We need the housing of a compressed air filter regulator, 50,000 a year. Heights are from the pipe axis, in mm.

- Pipes: two G 3/8 ports in line, 12.5 full thread, flat 24 faces, 55 apart at most.
- Gauge and plug: G 1/4, front and back.
- Bonnet: M35×1.5, rim at +26.5.
- Diaphragm: 32.6 bead on a ledge at +16; its button stops at +12.7. Like the gauge, it senses outlet pressure.
- Valve: 3 mm pin on the axis; M11×1 seat and O-ring under a roof at −11.
- Bowl: M33×1.5 above −21.5, 30.8 O-ring bore, pull 1.6 × 745 = 1,190 N. Inlet air enters it at 20 to 25 diameter.
- Guard: four 39.6 bayonet lugs, −24.2 to −21.7, one stop rib.
- Covers: hooks 16.5 from the centre plane, at ±5.
- Bracket: M4 at ±18, +12.2.

Oily air, 16 bar, 0 to 50 °C. At most four tool slides.

Supply at 16 bar and so many threads in one block call for metal. I die-cast it in zinc with four slides, because milling would turn most of a 49.5 × 48.4 × 52.5 mm block into chips. Only bores, grooves, threads and seats are machined.

A central column takes bonnet, valve and bowl, and bosses across it hold the ports. Two side cheeks, 1.2 mm thick at their edges, have windows for the covers' hooks.

Inlet air drops through a cored kidney slot, 3.8 mm wide over 76°, beside the valve seat. It cuts into the inlet thread's lower side. With its face 23.5 mm from the bowl's axis, like the outlet's, that port would have only 10.8 mm of full thread and miss its 12.5 mm by 1.7 mm. So the inlet's face stands 2 mm further out, on a 26 mm boss that ends 25.5 mm from the axis, while the port's bottom is as far from the axis as the outlet's. The slot then starts 12.8 mm deep, and the two faces are 49 mm apart, within the 55 allowed.

A 1.5 mm hole joins the outlet's throat to the diaphragm. Suction there grows with flow and opens the valve further. A post in the diaphragm's chamber guides the pin and stops the button.

A 1 mm cone at 19° eases in the bowl's O-ring. One bayonet notch is 17.4 mm wide, for the guard's rib.

The part in CadQuery (millimetres):

```python
"""Body."""

from math import cos, radians, sin, tan
import cadquery as cq

WIDTH, DEPTH, BLOCK = 48, 47, 52
DIE_DRAFT = 1.3
DRAFT = 0.6
EDGE_BREAK = 0.3
GLAND = 1.2
LEAD_IN = 1
G38, G14 = (16.66, 1.337), (13.16, 1.337)  # ISO 228 line ports and gauge ports
BONNET_THREAD = (35, 1.5)
BOWL_THREAD = (33, 1.5)
SEAT_THREAD = (11, 1)
CHEEK, TOP, BOTTOM = 1.2, 26.5, -BLOCK / 2
SPOT_D, SPOT_DEPTH, PORT_DEPTH = 24, 0.5, 12.5  # ISO 1179 seat, which takes a bonded seal, and full thread
PORT_DRILL, GAUGE_DRILL, GAUGE_DEPTH, TAP_LEAD, RUN_OUT = 15, 11.5, 11, 2, 2
PORT_TAP, GAUGE_TAP = PORT_DEPTH + TAP_LEAD, GAUGE_DEPTH + TAP_LEAD
GAUGE_BOSS, OUTLET_D, GAUGE_HOLE = 24.2, 7.5, 5.5
INLET_R, INLET_W, INLET_ARC, INLET_TOP, INLET_WALL = 10.9, 3.8, 76, -2, 2.4  # the cored way from inlet to bowl
INLET_FACE, INLET_BOSS = 25.5, 26  # far enough out for full thread in front of the cored way
BOLT_X, BOLT_Z, BOLT_D = 18, 12.2, 4.4  # two holes for M4
HOOK_Y, HOOK_Z, HOOK_W = 16.5, 5, 4
LEDGE, GUIDE_TOP, FLOOR, BORE_TOP = 16, 12.7, 10.2, 6  # the diaphragm's rim, stop and chamber, and the outlet bore
ROOF, RECESS = -11, -21.5  # seats of bowl and guard
BONNET_END, BOWL_END, SEAT_END = 19.5, -15.6, -3  # where their threads stop
CHAMBER_D, BOWL_SEAL_D, SEAT_SEAL_D, GUIDE_D, SENSE_D, SENSE_X = 28, 30.8, 15, 3.2, 1.5, 5.5
RECESS_D, BAYONET_D, BAYONET_H, NOTCH_W, STOP_NOTCH_W = 37.9, 40, 2.7, 8.4, 17.4
COVER_BACK = 21.6
PLATE_BAND = 18
SEAT_D = 8
GUARD_TURN = 5


def lean(height, angle=DRAFT):
    return height * tan(radians(angle))


def profile(points, plane="XZ", origin=(0, 0, 0)):
    """A closed outline; a third number rounds that corner."""
    corners = [p[:2] for p in points]
    sketch = cq.Sketch().polygon([*corners, corners[0]])
    for x, y, radius in (p for p in points if len(p) == 3):
        sketch = sketch.vertices(cq.NearestToPointSelector((x, y, 0))).fillet(radius).reset()
    return cq.Workplane(plane, origin=origin).placeSketch(sketch)


def turned(points, plane="XZ", axis=(0, 1), angle=360):
    return profile(points, plane).revolve(angle, (0, 0), axis)


def minor(thread):
    return thread[0] - thread[1]


TOP_BORE = [(BONNET_THREAD[0] / 2, TOP), (BONNET_THREAD[0] / 2, BONNET_END), (minor(BONNET_THREAD) / 2, BONNET_END),
            (minor(BONNET_THREAD) / 2, LEDGE), (CHAMBER_D / 2 + 0.4, LEDGE), (CHAMBER_D / 2 - 0.4, LEDGE - 0.8)]
CHAMBER = [(CHAMBER_D / 2, LEDGE + 1), (CHAMBER_D / 2 - 0.3, FLOOR, 1.5), (3.8, FLOOR, 0.8), (3.6, GUIDE_TOP, 0.4), (0, GUIDE_TOP), (0, LEDGE + 1)]
LOW_BORE = [(RECESS_D / 2, BOTTOM), (RECESS_D / 2, RECESS), (BOWL_THREAD[0] / 2, RECESS), (BOWL_THREAD[0] / 2, BOWL_END),
            (minor(BOWL_THREAD) / 2, BOWL_END), (minor(BOWL_THREAD) / 2, ROOF - 3 - LEAD_IN), (BOWL_SEAL_D / 2, ROOF - 3), (BOWL_SEAL_D / 2, ROOF),
            (SEAT_SEAL_D / 2, ROOF), (SEAT_SEAL_D / 2, ROOF + GLAND), (SEAT_THREAD[0] / 2 + 0.3, ROOF + GLAND), (SEAT_THREAD[0] / 2, ROOF + GLAND + 0.3), (SEAT_THREAD[0] / 2, SEAT_END),
            (minor(SEAT_THREAD) / 2, SEAT_END), (minor(SEAT_THREAD) / 2, SEAT_END + RUN_OUT), (SEAT_D / 2, SEAT_END + RUN_OUT + 0.3 * (minor(SEAT_THREAD) - SEAT_D)),
            (SEAT_D / 2, BORE_TOP), (0, BORE_TOP + 0.3 * SEAT_D)]


def inlet_arrow():
    # Sunk in the left cheek, pointing into the inlet
    return profile([(0, 14), (3, 20), (-3, 20)], "YZ", (-WIDTH / 2, 0, 0)).extrude(0.3)


def body_shell():
    """Two cheeks, the column between them and its bosses, with all that is left as cast."""
    edge = WIDTH / 2 - CHEEK
    root = edge - lean(DEPTH / 2, DIE_DRAFT)
    shell = (
        cq.Workplane("XY")
        .box(WIDTH, DEPTH - 0.8, BLOCK)
        .edges("|X")
        .fillet(2)
        .union(cq.Workplane("XY").box(WIDTH, DEPTH, 2 * PLATE_BAND))
    )
    between = [(edge, -DEPTH / 2), (root, 0), (edge, DEPTH / 2), (-edge, DEPTH / 2), (-root, 0), (-edge, -DEPTH / 2)]
    shell = shell.cut(profile(between, "XY").extrude(BLOCK, both=True))
    # Column and web
    column = turned([(0, TOP), (18.9, TOP), (18.9, 24.6, 1), (20, 23.5, 1), (20, 14.5, 2), (15, 8.4, 2), (8.5, 6.8), (8.5, -6.5),
                     (17.5, -8.8, 2), (19.3, -13, 2), (19.3, -18, 1), (21.3, -20.3, 1), (21.3, BOTTOM), (0, BOTTOM)])
    web = [(1, 24.4), (1, -19), (7, -21.5), (7, BOTTOM), (-7, BOTTOM), (-7, -21.5), (-1, -19), (-1, 24.4)]
    shell = shell.union(column).union(profile(web, "YZ").extrude(edge, both=True))
    # Wall round the inlet's way down
    wall = INLET_R + INLET_W / 2 + INLET_WALL
    shell = shell.union(turned([(0, ROOF), (wall, ROOF), (wall, INLET_TOP + INLET_WALL, 2), (0, INLET_TOP + INLET_WALL)], "YZ", angle=180))
    # Bosses of the line ports, gauge ports and mounting holes
    inlet = [(-INLET_FACE, 0), (-INLET_FACE, INLET_BOSS / 2), (-edge, INLET_BOSS / 2 + lean(INLET_FACE - edge, DIE_DRAFT))]
    shell = shell.union(turned([*inlet, (-17, 10.3, 3), (17, 10.3, 3), (edge, 13), (edge, 0)], axis=(1, 0)))
    shell = shell.union(cq.Workplane("XZ").circle(10 + lean(GAUGE_BOSS, DIE_DRAFT)).extrude(GAUGE_BOSS, both=True, taper=DIE_DRAFT))
    bolt_boss = (
        cq.Workplane("XZ")
        .moveTo(BOLT_X, BOLT_Z - 4.7)
        .lineTo(BOLT_X + 5.7, BOLT_Z - 4.7)
        .lineTo(BOLT_X + 5.7, BOLT_Z + 4.7)
        .lineTo(BOLT_X, BOLT_Z + 4.7)
        .threePointArc((BOLT_X - 4.7, BOLT_Z), (BOLT_X, BOLT_Z - 4.7))
        .close()
        .extrude(COVER_BACK, both=True, taper=DIE_DRAFT)
    )
    shell = shell.union(bolt_boss).union(bolt_boss.mirror("YZ"))
    mouth = BOLT_D / 2 + lean(COVER_BACK, DIE_DRAFT)
    for x in (BOLT_X, -BOLT_X):
        hole = profile([(x, -COVER_BACK), (x + mouth, -COVER_BACK), (x + BOLT_D / 2, 0), (x + mouth, COVER_BACK), (x, COVER_BACK)], "XY", (0, 0, BOLT_Z))
        shell = shell.cut(hole.revolve(360, (x, 0), (x, 1)))
    # Windows for the covers' hooks
    windows = (
        cq.Workplane("XY")
        .pushPoints([(x * edge, y * HOOK_Y, x * y * HOOK_Z) for x in (1, -1) for y in (1, -1)])
        .box(2 * CHEEK, 2, HOOK_W + 0.4)
    )
    return shell.cut(windows).cut(inlet_arrow())


def body_pockets():
    # The inlet's way down, whose ends open behind the longest stud, and the bayonet's notches, one wide for the guard's stop
    outer, inner = INLET_R + INLET_W / 2, INLET_R - INLET_W / 2
    c, s = cos(radians(INLET_ARC / 2)), sin(radians(INLET_ARC / 2))
    way = (
        cq.Workplane("XY", origin=(0, 0, ROOF - 1))
        .moveTo(-outer * c, outer * s)
        .threePointArc((-outer, 0), (-outer * c, -outer * s))
        .tangentArcPoint((-inner * c, -inner * s), relative=False)
        .threePointArc((-inner, 0), (-inner * c, inner * s))
        .tangentArcPoint((-outer * c, outer * s), relative=False)
        .close()
        .extrude(INLET_TOP - ROOF + 1, taper=2)
    )
    height = RECESS - BAYONET_H - BOTTOM + 0.5
    base = cq.Workplane("XY", origin=(0, 0, BOTTOM))
    notches = (
        base.rect(WIDTH, NOTCH_W + 0.2).extrude(height)
        .union(base.rect(NOTCH_W + 0.2, WIDTH).extrude(height))
        .union(base.moveTo(-WIDTH / 2, 0).rect(WIDTH, STOP_NOTCH_W).extrude(height))
        .rotate((0, 0, 0), (0, 0, 1), GUARD_TURN)
    )
    ring = (
        cq.Workplane("XY", origin=(0, 0, BOTTOM))
        .circle(BAYONET_D / 2 + 0.1)
        .circle(RECESS_D / 2 - 2)
        .extrude(height)
    )
    return way, notches.intersect(ring)


def break_mouth(d, level):
    # A chamfer takes the cut edge off a bore's mouth
    return [(level, d / 2 + EDGE_BREAK), (level - EDGE_BREAK, d / 2)]


seat = WIDTH / 2 - SPOT_DEPTH
body = (
    body_shell()
    .cut(turned([(0, TOP), *TOP_BORE, (0, TOP_BORE[-1][1])]))
    .cut(turned(CHAMBER))
    .cut(turned([(0, BOTTOM), *LOW_BORE]))
    .cut(cq.Workplane("XY", origin=(0, 0, RECESS - BAYONET_H)).circle(BAYONET_D / 2).extrude(BAYONET_H))
)
for pocket in body_pockets():
    body = body.cut(pocket)

# G3/8 ports to ISO 228, inlet on the left; its face stands further out, but both end equally far from the axis
port_end = [(seat - PORT_TAP, G38[0] / 2), (seat - PORT_TAP, PORT_DRILL / 2),
            (seat - PORT_TAP - RUN_OUT, PORT_DRILL / 2), (seat - PORT_TAP - RUN_OUT, 0)]
outlet_port = turned([(WIDTH / 2, 0), *break_mouth(SPOT_D, WIDTH / 2), (seat, SPOT_D / 2), *break_mouth(G38[0], seat), *port_end], axis=(1, 0))
inlet_port = turned([(INLET_FACE, 0), *break_mouth(G38[0], INLET_FACE), *port_end], axis=(1, 0))
body = body.cut(outlet_port).cut(inlet_port.mirror("YZ"))
body = body.cut(cq.Workplane("YZ").circle(OUTLET_D / 2).extrude(seat))

# G1/4 gauge ports to ISO 228
gauge_port = turned([(GAUGE_BOSS, 0), *break_mouth(G14[0], GAUGE_BOSS),
                     (GAUGE_BOSS - GAUGE_TAP, G14[0] / 2), (GAUGE_BOSS - GAUGE_TAP, GAUGE_DRILL / 2),
                     (GAUGE_BOSS - GAUGE_TAP - RUN_OUT, GAUGE_DRILL / 2), (GAUGE_BOSS - GAUGE_TAP - RUN_OUT, GAUGE_HOLE / 2),
                     (2, GAUGE_HOLE / 2), (2, 0)], "YZ", axis=(1, 0))
body = body.cut(gauge_port).cut(gauge_port.mirror("XZ"))

# Pin guide, and the sensing hole in the outlet's throat, whose suction offsets the spring's droop
for x, d in ((0, GUIDE_D), (SENSE_X, SENSE_D)):
    body = body.cut(cq.Workplane("XY", origin=(x, 0, 2)).circle(d / 2).extrude(GUIDE_TOP - 2))

result = body
```
